Please design the pivot on which a walking exoskeleton's hip drive swings sideways. We need 40 a year.

Measure from the rear face of the waist plate, forward along the pivot axis. The aluminium plate is 8 mm thick with a 16 mm bore. Round the bore it has four M4 threads on a 29 mm circle, at 45° to the vertical, and its rear face is flat out to 22 mm from the axis. In front of the plate the drive's yoke turns on two flanged polymer bushes of 16 mm bore, each 12 mm long. They fill 34 mm over their flanges, and the yoke needs 0.4 mm of end float. A 24 mm washer, 2 mm thick, under an M8 x 16 screw keeps the yoke on.

The hip's peak torque of 42 N m acts as pure bending on the pivot. It swings 40° in all, at walking pace, in rain and sweat, without grease.

The 42 N m arrive as a couple on the two bushes, so the full moment stands where the pin enters the plate. I turn the pin from pre-hardened 42CrMo4 and nickel it, which gives the dry bushes a hard, rust-resistant journal.

The journal is 15.96 mm, 0.04 under the bore. A 9 mm bore from the flange end saves weight and still leaves a section modulus of 359 mm³, so the stress is 42,000 / 359 = 117 MPa. The bore stops 18 mm past the seating face, short of the M8 thread from the other end.

The flange is 40 mm across and 4 thick, inside the flat land. Prying on its edge loads the worst M4 screw with about 630 N. The pin ends 42.4 mm from the seating face: 8 for the plate, 34 for the bushes and 0.4 of float. The washer then clamps on the pin's end and never on the yoke.

CAD program (CadQuery, mm):

```python
"""Roll pin."""

import math
import cadquery as cq

PITCH = {3: 0.5, 4: 0.7, 5: 0.8, 6: 1.0, 8: 1.25}
CLEAR = {3: 3.4, 4: 4.5, 5: 5.5, 6: 6.6}
LEAD_IN = 0.5
RUN = 0.04
END_FLOAT = 0.4  # of a pivot between the flanges of its bushes
ROLL_BUSH = (16, 18, 12, 24)


def polar(r, angle, about=(0, 0)):
    return about[0] + r * math.cos(math.radians(angle)), about[1] + r * math.sin(math.radians(angle))


FRAME_T = 8
YOKE_BOSS = 32
ROLL_SCREWS = [polar(14.5, a) for a in range(45, 360, 90)]
ROLL_END, ROLL_BORE, ROLL_THREAD = FRAME_T + YOKE_BOSS + 2 + END_FLOAT, (9, 22), (8, 16)


def tap_blind(body, m, depth):
    """Taps a blind hole down the z axis from the top face."""
    top = body.faces(">Z").workplane(origin=(0, 0, 0))
    return top.hole(m, depth).copyWorkplane(top).hole(m - PITCH[m], depth + 3 * PITCH[m])


def spin(profile):
    """Revolves (radius, z) points about z."""
    return cq.Workplane("XZ").polyline(profile).close().revolve(360, (0, 0), (0, 1))


ROLL_PIN = [(0, ROLL_BORE[1] - 4), (ROLL_BORE[0] / 2, ROLL_BORE[1] - 4), (ROLL_BORE[0] / 2, -4), (20, -4), (20, 0), ((ROLL_BUSH[0] - RUN) / 2, 0),
            ((ROLL_BUSH[0] - RUN) / 2, ROLL_END - LEAD_IN), ((ROLL_BUSH[0] - RUN) / 2 - LEAD_IN, ROLL_END), (0, ROLL_END)]

pin = spin(ROLL_PIN)
pin = pin.faces("<Z").workplane(origin=(0, 0, 0)).pushPoints(ROLL_SCREWS).hole(CLEAR[4], 4)
pin = tap_blind(pin, *ROLL_THREAD)

result = pin
```
